Infrared emitters and receivers under a circuit board look down through lenses into a cat's passage, and stray light between them would blind the sensor. From the middle of the battery bay, the four eyes are at x ±30, y -16.5 and -4.5 on the board's underside, and the lenses' flat tops lie 6.2 mm below that face. Two 2.9 mm screws at (±19, 0) come up from below and go on through the board; its front edge is at y -21. The part sees no load beyond the screws, stays dry, and is needed 100,000 times a year.

Light must leave each eye only downward, so every eye gets its own tube. All four hang on one plate, which makes a single ABS moulding that two screws already in place can hold. The ABS is coloured black with carbon black, which absorbs near infrared. White ABS would let some of it through walls only 1.1 mm thick, from tube to tube, and many black dyes pass infrared too, so the order for the material must name the pigment and not just the colour.

The tubes are 6 mm long and end 0.2 mm above the lenses. That leaves almost no gap for light to cross, yet the part never presses on a lens. Each bore opens from about 4.4 mm at the board to 5.4 mm at the lens, which lets the beam spread and the core pull out. Outside they are 7.8 mm, so the wall is still about 1.1 mm at the thin end, and neighbouring tubes 12 mm apart stay separate.

The plate is 2.2 mm thick and lies flat on the board. It is a narrow strip between the 3.2 mm screw holes and widens only round the eyes, which leaves the rest of the board's underside free for components.

The part in FreeCAD (millimetres):

```python
"""Sensor shroud, moulded in ABS with carbon black, which stops near infrared."""

import math

import FreeCAD as App
import Part
from FreeCAD import Vector

BOTH = (-1, 1)
FLAP = 28
CLEAR = 3.2
BAY_Y = -17.5
BOARD_Z = 183
BOARD_SCREW = 19
EYE_X = 30
EYE_Y = 6
LENS_SEAT = 175.5
LENS_T = 1.3
SHROUD_T = 2.2

BOARD_SCREWS = [(s * BOARD_SCREW, 0) for s in BOTH]
EYES = [(s * EYE_X, -FLAP - BAY_Y + r * EYE_Y) for s in BOTH for r in BOTH]


def make_shroud():
    """Four cones that keep the emitters' light from the receivers"""
    low = LENS_SEAT + LENS_T + 0.2 - BOARD_Z
    x0, x1 = BOARD_SCREW + 3, EYE_X + 4
    y0, y1 = EYES[0][1] - 4, 4

    plate = Part.makeBox(
        2 * BOARD_SCREW + 8, 8, SHROUD_T, Vector(-BOARD_SCREW - 4, -4, -SHROUD_T)
    )
    wings = [
        Part.makeBox(
            x1 - x0, y1 - y0, SHROUD_T, Vector(min(s * x0, s * x1), y0, -SHROUD_T)
        )
        for s in BOTH
    ]
    screws = [
        Part.makeCylinder(CLEAR / 2, SHROUD_T, Vector(x, y, -SHROUD_T))
        for x, y in BOARD_SCREWS
    ]
    height = -low
    cones = [
        Part.makeCone(
            7.8 / 2,
            7.8 / 2 - height * math.tan(math.radians(1)),
            height,
            Vector(x, y, 0),
            Vector(0, 0, -1),
        )
        for x, y in EYES
    ]
    bores = [
        Part.makeCone(
            5.4 / 2,
            5.4 / 2 - height * math.tan(math.radians(5)),
            height,
            Vector(x, y, low),
        )
        for x, y in EYES
    ]
    body = plate.multiFuse(wings).cut(screws)
    return body.multiFuse(cones).cut(bores).removeSplitter()


result = make_shroud()
Part.show(result)
```
